- Closes the battery bay in the back of a hand-held laboratory instrument and keeps the battery on its spring contacts.
- Datum: the ledge round the bay, height 0, outward positive; y runs along the bay from the axis of a screw boss.
- Opening above the ledge: 27.6 mm wide, from y = -5.3 to 35.5. Bay inside the ledge: 25.9 mm wide.
- Screw boss: 4.2 mm across, top at -0.6, takes a 2 mm tapping screw with a head 3.8 mm across and 1.66 mm high.
- Far end: a slot 6.4 mm wide from y = 34 to 37, whose last 1.5 mm runs under the housing's wall.
- Battery: y = 3.7 to 33.7, top at -2.2, with a 3 mm foam pad on it.
- The housing's skin lies at 2.3 on the centre line.
- Wiped with 70% ethanol; opened only to change the battery, with a screwdriver.
- 10,000 a year.

A tongue at one end and a single screw at the other hold the door, so it tilts in and needs only one fastener. It is injection moulded in PC-ABS, tough enough for a thin cover that gets knocked.

The plate fills the 2.3 mm between ledge and skin and follows the skin outside. It is 27.3 mm wide at the ledge, so it has 0.15 mm of gap a side and rests on about 0.7 mm of ledge. Its flat underside squeezes the foam from 3 to 2.2 mm, which keeps the battery pressed on its contacts.

The tongue is 6 mm wide and 1.1 mm thick and reaches 1.2 mm under the housing's wall.

The screw's head seats 0.4 mm above the ledge, so a 6 mm collar extends the underside down to the boss. That leaves 1 mm of plastic under the head instead of 0.4 mm, and the head ends about 0.2 mm below the skin.

CAD program (CadQuery, mm):

```python
"""Battery door, in the housing's frame: the ledge lies at z = -31.2, outward is -z, and the screw boss's axis is at y = 19.8. A depth is -z."""

import math
import cadquery as cq

# y, half width, depth of the seam, depth of the back, roundness of the back
ROWS = [(-112, 12.4, 53, 73, 2.3), (-66, 13.7, 34.2, 55.2, 2.3), (-36, 14.3, 22.1, 43.7, 2.4),
        (-24, 14.9, 17.8, 39.4, 2.6), (-12, 16.4, 14.4, 36, 3.1), (0, 18.7, 11.5, 34.2, 4),
        (15, 21, 9.2, 33.5, 5), (35, 22.2, 8, 33.5, 5.5), (53.5, 22.2, 8, 33.5, 5.5)]
CROWN_R = 7
CROWN = [(0.43, 0.11, 0.97), (0.71, 0.34, 0.88), (0.9, 0.7, 0.62), (1, 1.4, 0.08)]  # rise, inset, share of the depth
DRAFT = 1.5
BAY_W = 25.6
BAY_Y0 = 15.5
BAY_Y1 = 54.3
DOOR_DEPTH = 31.2
TONGUE_W = 6
DOOR_SCREW = (0, 19.8)
DOOR_SEAT = 31.6
CLEAR = 2.2
WELL_D = 4.2


def post(at, d, start, end, draft=0.7):
    """Round boss or pin along the pull, d across at the depth start and growing toward end."""
    far = d + 2 * abs(end - start) * math.tan(math.radians(draft))
    return (
        cq.Workplane("XZ")
        .polyline([(0, -start), (d / 2, -start), (far / 2, -end), (0, -end)])
        .close()
        .revolve(360, (0, 0), (0, 1))
        .translate((*at, 0))
    )


def rounded(w, h, r):
    return cq.Sketch().rect(w, h).vertices().fillet(r)


def running(steps):
    """The distance covered before each step and after the last."""
    run = [0]
    for step in steps:
        run.append(run[-1] + step)
    return run


def even(rows, count=44):
    """Rows at steps that shorten toward the last, on curves through the given ones that never overshoot them."""
    steps = [math.hypot(b[0] - a[0], b[1] - a[1], (b[3] - a[3]) / 2) for a, b in zip(rows, rows[1:])]
    rates = [[(v - u) / h for u, v in zip(a, b)] for a, b, h in zip(rows, rows[1:], steps)]
    slopes = [rates[0], *([2 * p * q / (p + q) if p * q > 0 else 0 for p, q in zip(a, b)] for a, b in zip(rates, rates[1:])), rates[-1]]
    run = running(steps)
    for i in range(count):
        s = run[-1] * (1 - (1 - i / (count - 1)) ** 1.2)
        k = min(sum(r <= s for r in run), len(steps)) - 1
        t, h = (s - run[k]) / steps[k], steps[k]
        yield [(1 + 2 * t) * (1 - t) ** 2 * a + t * (1 - t) ** 2 * h * p + t * t * (3 - 2 * t) * b + t * t * (t - 1) * h * q
               for a, b, p, q in zip(rows[k], rows[k + 1], slopes[k], slopes[k + 1])]


def laid():
    """The housing's rows, closed by the crown."""
    y, half, seam, back, n = ROWS[-1]
    return even(ROWS + [(y + CROWN_R * rise, half - CROWN_R * side, seam, seam + (back - seam) * b, n)
                        for rise, side, b in CROWN])


def arch(y, half, foot, crest, n, spans=16):
    """Half a section: a superellipse from the depth foot to crest, which leans in by the draft."""
    lean = math.tan(math.radians(DRAFT)) * abs(foot - crest)
    turns = [k * math.pi / 400 for k in range(401)]
    rise = [0, *(math.sin(t) ** (2 / n) for t in turns[1:-1]), 0]
    fine = [cq.Vector((half - lean * r) * math.copysign(abs(math.cos(t)) ** (2 / n), math.cos(t)), y, -(foot + (crest - foot) * r))
            for t, r in zip(turns, rise)]
    run = running((b - a).Length for a, b in zip(fine, fine[1:]))
    points = [fine[0]]
    for k in range(1, spans):
        s = run[-1] * k / spans
        i = sum(r <= s for r in run) - 1
        points.append(fine[i] + (fine[i + 1] - fine[i]) * ((s - run[i]) / (run[i + 1] - run[i])))
    points.append(fine[-1])
    ways = [cq.Vector(-lean, 0, way * (foot - crest)).normalized() * (run[-1] / spans) for way in (1, -1)]
    return cq.Wire.assembleEdges([
        cq.Edge.makeSpline(points, tangents=ways, parameters=list(range(spans + 1)), scale=False),
        cq.Edge.makeLine(fine[-1], fine[0]),
    ])


# The rear half of the housing's body
rear = cq.Solid.makeLoft([arch(*row) for row in laid()])

door = (
    cq.Workplane(cq.Plane((0, (BAY_Y0 + BAY_Y1) / 2, -DOOR_DEPTH), (1, 0, 0), (0, 0, -1)))
    .placeSketch(rounded(BAY_W + 2 * 0.85, BAY_Y1 - BAY_Y0 + 2 * 0.85, 0.6 + 0.85))
    .extrude(36 - DOOR_DEPTH, taper=1)
    .intersect(cq.Workplane(obj=rear))
)

tongue = (
    cq.Workplane("XY", origin=(0, BAY_Y1 + 1, -DOOR_DEPTH))
    .placeSketch(rounded(TONGUE_W, 2.4, 0.3))
    .extrude(1.1, taper=1)
)

result = (
    door.union(tongue)
    .union(post(DOOR_SCREW, WELL_D + 1.8, DOOR_SEAT - 1, DOOR_DEPTH + 0.2, 2))
    .cut(post(DOOR_SCREW, WELL_D, DOOR_SEAT, 36, 2))
    .cut(post(DOOR_SCREW, CLEAR, 25, 36, 0))
)
```
